Pulled out by hand before every battery change, this pin locks the hinged nose of a drone. It passes through three lugs bored 1.8 mm on one line: measured along that line from the middle of the central lug, that lug ends at ±2 mm and the outer two reach from 2.25 to 5.45 mm on either side. A rubber O-ring of 1 mm bore and 1 mm section sits inside one outer lug, 3.85 mm from the middle, and must keep the pin home in flight. The load across the pin is up to 10 N, the body's wall lies 2.3 mm from its axis, it gets wet and dusty, and 150 are needed a year.

One piece of wire can be both pin and handle. Phosphor bronze in spring-hard temper keeps its bend and does not rust.

The wire is 1.5 mm thick, which leaves 0.3 mm of play in the lugs. Two sections of 1.77 mm² share the 10 N, so the shear is under 3 MPa; handling decides the thickness, not the load.

A waist 1.16 mm across is ground where the O-ring sits. The ring closes into it and has to be stretched before the pin can move. The waist lies inside the outer lug, away from the planes where the pin is sheared. A chamfered tip opens the ring on the way in.

The handle is a ring with a 4.5 mm opening. A 45 degree neck before it brings its centre to within 1.3 mm of the pin's line, so a pull hardly tilts the pin. All bends have a 3 mm radius.

The model, in build123d:

```python
"""Latch pin. Wire along Y with a pull ring, and a waist that clicks into the O-ring."""

from build123d import *

SIDE_PLAY = 0.25
LUG_T = 4
LUG_CHEEK = 3.2
LUG_HALF = LUG_T / 2 + SIDE_PLAY + LUG_CHEEK
GLAND_Y = LUG_HALF - LUG_CHEEK / 2
WIRE_D, RING_R, NECK_R, NECK_ANGLE, RING_ANGLE, LATCH_TIP, LATCH_NECK = 1.5, 3, 3, 45, 270, 11, -5.7
DETENT_LINE = [(WIRE_D / 2, GLAND_Y - 0.6), (0.58, GLAND_Y - 0.4), (0.58, GLAND_Y + 0.4), (WIRE_D / 2, GLAND_Y + 0.6)]
EDGE = 0.3


def section(*points, plane=Plane.XZ):
    """A closed outline of straight lines."""
    with BuildSketch(plane) as sketch:
        with BuildLine():
            Polyline(*points, close=True)
        make_face()
    return sketch.sketch


with BuildPart() as pin:
    with BuildLine(Plane.YZ) as path:
        shank = Line((LATCH_TIP, 0), (LATCH_NECK, 0))
        neck = JernArc(shank @ 1, shank % 1, NECK_R, NECK_ANGLE)
        JernArc(neck @ 1, neck % 1, RING_R, -RING_ANGLE)
    with BuildSketch(Plane.XZ.offset(-LATCH_TIP)):
        Circle(WIRE_D / 2)
    sweep(path=path.wire())
    chamfer(pin.faces().sort_by(Axis.Y)[-1].edges(), EDGE)
    revolve(section(*DETENT_LINE, (WIRE_D, DETENT_LINE[-1][1]), (WIRE_D, DETENT_LINE[0][1]), plane=Plane.XY), Axis.Y, mode=Mode.SUBTRACT)

result = pin.part
```
